- Carries two folding blades on a drone motor.
- Datum: motor axis and the motor's seat, an 18 mm disc at z = 0.
- The motor offers a 3.96 mm stub, 2 mm high, and two M3 threads 4 mm deep and 12 mm apart.
- The motor's spokes turn with the hub. Outside the seat they stay at least 1.1 mm below it.
- Blade pivots: 17 mm each side of the axis, in line with the motor's threads. Each is an M3 x 10 screw from above, which first passes 6.5 mm of plate and bush. The 5 mm bush stands on the hub, inside a 10 mm washer, 0.5 mm thick.
- The blades fold back by up to 150° and sweep over the hub at the washer's height.
- Load: each blade pulls outward with 325 N at 5,500 rpm, 2.15 mm above the hub's top. Peak torque is 0.55 N·m.
- Outdoors; 2,000 a year.

Folding blades sweep only 0.5 mm above the hub, so nothing may stand on its top. The two motor screws are therefore countersunk, 1.65 mm deep in 2.4 mm of thickness.

That is short for the pivot threads. Under each pivot the hub grows 0.8 mm downward, to 3.2 mm, a little more than one screw diameter. These bosses start 11.5 mm from the axis, clear of the seat, and stay above the spokes. 7075-T6 gives the short threads more strength than a softer alloy.

The outline is a 12 mm wide bar with round ends. At a pivot, the pull alone gives 325 / ((12 − 3) × 3.2) = 11 MPa. The hub is weakest at the motor screws. Counting only the 12 − 6.7 = 5.3 mm beside a countersink, the pull gives 325 / (5.3 × 2.4) = 26 MPa there. It acts 2.15 + 1.2 = 3.35 mm above the hub's middle, and without help from the plate it adds 325 × 3.35 / (5.3 × 2.4² / 6) = 214 MPa in bending. Together that is 240 MPa, about half the yield strength of 7075-T6. A 16 mm waist adds metal beside the shaft bore.

Both faces have steps or countersinks, so the hub is milled in two set-ups. It stays on a carrier through the first, and the second cuts it free.

The part in CadQuery (millimetres):

```python
"""Propeller hub."""

import cadquery as cq

M3_CLEAR = 3.4
M3_SINK = 6.7
PROP_PITCH = 12
MOTOR_SHAFT = 4
PIVOT = 17
HUB_W, HUB_T, HUB_BOSS, HUB_STEP, HUB_WAIST = 12, 2.4, 0.8, 11.5, 16

base = cq.Workplane("XY", origin=(0, 0, -HUB_BOSS))
waist = base.circle(HUB_WAIST / 2).extrude(HUB_BOSS + HUB_T)
step = base.box(2 * HUB_STEP, 2 * HUB_WAIST, HUB_BOSS, centered=(True, True, False))

hub = (
    base.slot2D(2 * PIVOT + HUB_W, HUB_W)
    .extrude(HUB_BOSS + HUB_T)
    .union(waist)
    .edges("|Z")
    .edges(
        cq.selectors.BoxSelector(
            (1 - HUB_WAIST / 2, -HUB_WAIST, -HUB_BOSS),
            (HUB_WAIST / 2 - 1, HUB_WAIST, HUB_T),
        )
    )
    .fillet(6)
    .cut(step)
)

result = (
    hub.faces(">Z")
    .workplane(origin=(0, 0, 0))
    .hole(MOTOR_SHAFT)
    .pushPoints([(-PIVOT, 0), (PIVOT, 0)])  # tapped M3
    .hole(3)
    .pushPoints([(-PROP_PITCH / 2, 0), (PROP_PITCH / 2, 0)])
    .cskHole(M3_CLEAR, M3_SINK, 90)
)
```
